Design the blade of a pump impeller. Six go into each, so plan for 120,000 a year.

The impeller turns clockwise, seen from the motor, at 2,800 rpm. A blade stands between a flat rear disc and a sloping front shroud, both of 304 stainless steel, 1 mm thick. The space between them is 8 mm wide at a radius of 19.5 mm and narrows evenly to 3 mm at the rim, at 82 mm.

Both plates have two slots for each blade, 4.85 × 1.25 mm, centred at radii of 40.8 and 70.5 mm. The outer slot is 46.3° anticlockwise of the inner one. They lie at 37° and 27° to the tangent, running outward anticlockwise. The blade must hold its place in them at assembly.

Six blades together take 3.8 Nm. The motor gives 1.1 kW and must not be overloaded at 160 l/min, when several taps are open. The water is clean and up to 80 °C.

The motor's limit shapes the blade. It leans back and leaves at about 12° to the rim. At 160 l/min the impeller also pumps about 15 l/min that leaks back past its neck, so 2.92 l/s in all. The water flows out at 2.92 × 10⁶ / (π × 164 × 3) = 1.9 m/s, so its swirl falls about 1.9 / tan 12° = 9 m/s below the rim's 24 m/s. Slip between six blades takes about 3 m/s more and leaves 12 m/s, so the blades put 2.92 × 24 × 12 = 840 W into the water. Friction on the outsides of the two plates adds about 0.55 Nm × 293 rad/s = 160 W, and the shaft's seals about 50 W. That makes 1.05 kW, within the motor's 1.1 kW.

A single arc through both slots would leave at about 19°. Its swirl would be about 14.5 m/s, and the impeller would take 2.92 × 24 × 14.5 + 210 W = 1.23 kW and overload the motor. The extra lean costs about 8% of the head at 100 l/min, so the pump's designer is asked to state 27 m there instead of 29 m.

The curve is an arc of 54 mm radius through 90°, which fits both slots, then one of 45 mm through 33°, with 2 mm straight at each end. Both arcs bend the same way, so one press stroke still forms the blade. The front edge follows the shroud, so the blade is about 7.6 mm high at the eye and 3.1 mm at the rim.

The load is small: 3.8 / 6 / 0.05 = 13 N at 50 mm radius. Sheet of 1 mm carries that easily between two plates and blocks little of the passage.

Two 4 mm tabs on each edge fix the blade's place and angle. They end level with the plates' outer faces, where they are welded. The blank is stamped from 304 sheet.

The model, in build123d:

```python
"""Vane."""

from build123d import *

INLET_BORE = 39
IMPELLER_R = 82
IMPELLER_T = 1
EYE_WIDTH = 8
TIP_WIDTH = 3
VANE_R = 54
VANE_CENTRE = 33
VANE_FROM = 20
VANE_SWEEP = 90.4
VANE_TIP_R, VANE_TIP_SWEEP = 45, 33  # a tighter arc beyond the outer slot leans the tip back and spares the motor
VANE_TAIL = 2
TAB_L, TAB_SHARES = 4, (0.3125, 0.9375)  # tabs on both edges place each vane between its plates for welding


def turned(*corners, inset=0):
    """A solid of revolution through corners (r, z) or (r, z, radius), made smaller all round by inset."""
    with BuildPart() as body:
        with BuildSketch(Plane.XZ) as section:
            Polygon(*[c[:2] for c in corners], align=None)
            for r, z, radius in (c for c in corners if len(c) == 3):
                fillet(section.vertices().sort_by_distance((r, z))[0], radius)
            if inset:
                offset(amount=-inset, kind=Kind.INTERSECTION)
            split(bisect_by=Plane.YZ)
        revolve(axis=Axis.Z)
    return body.part


def on_vane(share):
    """A place on the hollow side of an impeller vane, that share of the way along its arc."""
    return Pos(-VANE_CENTRE) * Rot(Z=VANE_FROM + share * VANE_SWEEP) * Pos(VANE_R)


def tab_outlines(vane, on_arc):
    """The lengths of a vane's edge at z = 0 that its tabs stand on."""
    with BuildSketch() as tabs:
        with Locations(*[on_arc(share) for share in TAB_SHARES]):
            Rectangle(TAB_L, TAB_L)
        add(vane.faces().filter_by(Plane.XY).filter_by_position(Axis.Z, -0.1, 0.1), mode=Mode.INTERSECT)
    return tabs.sketch


def passage(r):
    """Width of the impeller's passage at radius r."""
    return TIP_WIDTH + (EYE_WIDTH - TIP_WIDTH) * (IMPELLER_R - r) / (IMPELLER_R - INLET_BORE / 2)


with BuildPart() as vane:
    with BuildSketch(Plane(on_vane(0) * Plane.XZ.location)):
        Rectangle(IMPELLER_T, EYE_WIDTH, align=(Align.MIN, Align.MAX))
    revolve(axis=Axis((-VANE_CENTRE, 0, 0), (0, 0, 1)), revolution_arc=VANE_SWEEP)
    tip = on_vane(1) * Pos(-VANE_TIP_R)  # centre of the tighter arc
    with BuildSketch(Plane(on_vane(1) * Plane.XZ.location)):
        Rectangle(IMPELLER_T, EYE_WIDTH, align=(Align.MIN, Align.MAX))
    revolve(axis=Axis(tip.position, (0, 0, 1)), revolution_arc=VANE_TIP_SWEEP)
    with Locations(on_vane(0) * Pos(0, -VANE_TAIL), tip * Rot(Z=VANE_TIP_SWEEP) * Pos(VANE_TIP_R)):  # straight ends
        Box(IMPELLER_T, VANE_TAIL, EYE_WIDTH, align=(Align.MIN, Align.MIN, Align.MAX))
    add(turned((0, -passage(0)), (IMPELLER_R, -TIP_WIDTH), (IMPELLER_R, 1), (0, 1)), mode=Mode.INTERSECT)
    for tab in tab_outlines(vane.part, on_vane).faces():
        extrude(Pos(Z=IMPELLER_T) * tab, -passage(tab.center().length) - 2 * IMPELLER_T)

result = vane.part
```
